A robot's forearm turns nearly all the way round on a reducer, and something fixed must stop it at each end. The only room is at one of the six M3 flange screws, 26 mm from the axis, so that screw has to be the stop as well. The flange is 12 thick, with a counterbore 6 across and 3.3 deep, and the housing behind is tapped M3, 9 deep. In front of the flange turns the forearm's neck, with a groove 5 wide all round, its floor 5 above the flange. The forearm's stop nose stands across the groove, from 1 mm above the flange outward, and hits with up to 8 N m about the axis. The nose is sized for a 4 mm stop. One goes into each arm, 50 a year.

At 26 mm, 8 N m is 308 N sideways. The stop is a pin 4 across and 4.5 high, turned in one with the screw, which leaves 0.5 free in the groove on every side. Even with all the force at the pin's tip, bending gives 308 x 4.5 / 6.28 = 220 MPa. Tempered 42CrMo4 bears that with a good margin, and a 0.5 radius at the root eases the notch.

The head is 5.9 across and 3.3 high, so it fills the counterbore. The sideways force goes into the flange, not into the M3 thread. The shank is 16 long and reaches 7.3 into the housing.

A hexagon socket of 2 would fit in the pin, but it has to be broached. A slot 1 x 1 across the pin's end is a single saw cut, and takes a screwdriver. The screw is blackened against rust; the layer is too thin to matter to the fit.

The model, in build123d:

```python
"""J4 stop screw; J4 is the axis that the forearm turns on. z = 0 is the head's underside, 3.3 below the flange's face; the pin points up."""

from build123d import *

J4_STOP_SHANK = 16
J4_STOP_HEAD = (5.9, 3.3)
J4_STOP_PIN = (4, 4.5)
J4_STOP_SLOT = (1, 1)
J4_STOP_ROOT = 0.5  # the radius under its pin
DOWN = (Align.CENTER, Align.CENTER, Align.MAX)


class R(float):
    """The radius of an outline's corner; a plain number there is a chamfer."""


def outline(*corners):
    with BuildSketch() as shape:
        Polygon(*[c[:2] for c in corners], align=None)
        for x, y, size in (c for c in corners if len(c) > 2):
            (fillet if isinstance(size, R) else chamfer)(shape.vertices().sort_by_distance((x, y, 0))[0], float(size))
    return shape.sketch


def spin(section, mode=Mode.ADD):
    """Revolves a section (radius, z) about z, in the part that is being built."""
    revolve(Plane.XZ * section, Axis.Z, mode=mode)


J4_STOP_TOP = J4_STOP_HEAD[1] + J4_STOP_PIN[1]


def j4_stop_section():
    head, pin = J4_STOP_HEAD[0] / 2, J4_STOP_PIN[0] / 2
    return outline((0, -J4_STOP_SHANK), (1.5, -J4_STOP_SHANK, 0.4), (1.5, 0), (head, 0), (head, J4_STOP_HEAD[1], 0.2), (pin, J4_STOP_HEAD[1], R(J4_STOP_ROOT)), (pin, J4_STOP_TOP, 0.2), (0, J4_STOP_TOP))


with BuildPart() as screw:  # one of the J4 reducer's six M3 screws; its counterbore backs the head, and the pin runs in the neck's groove
    spin(j4_stop_section())
    with Locations((0, 0, J4_STOP_TOP)):
        Box(J4_STOP_HEAD[0], *J4_STOP_SLOT, align=DOWN, mode=Mode.SUBTRACT)

result = screw.part
```
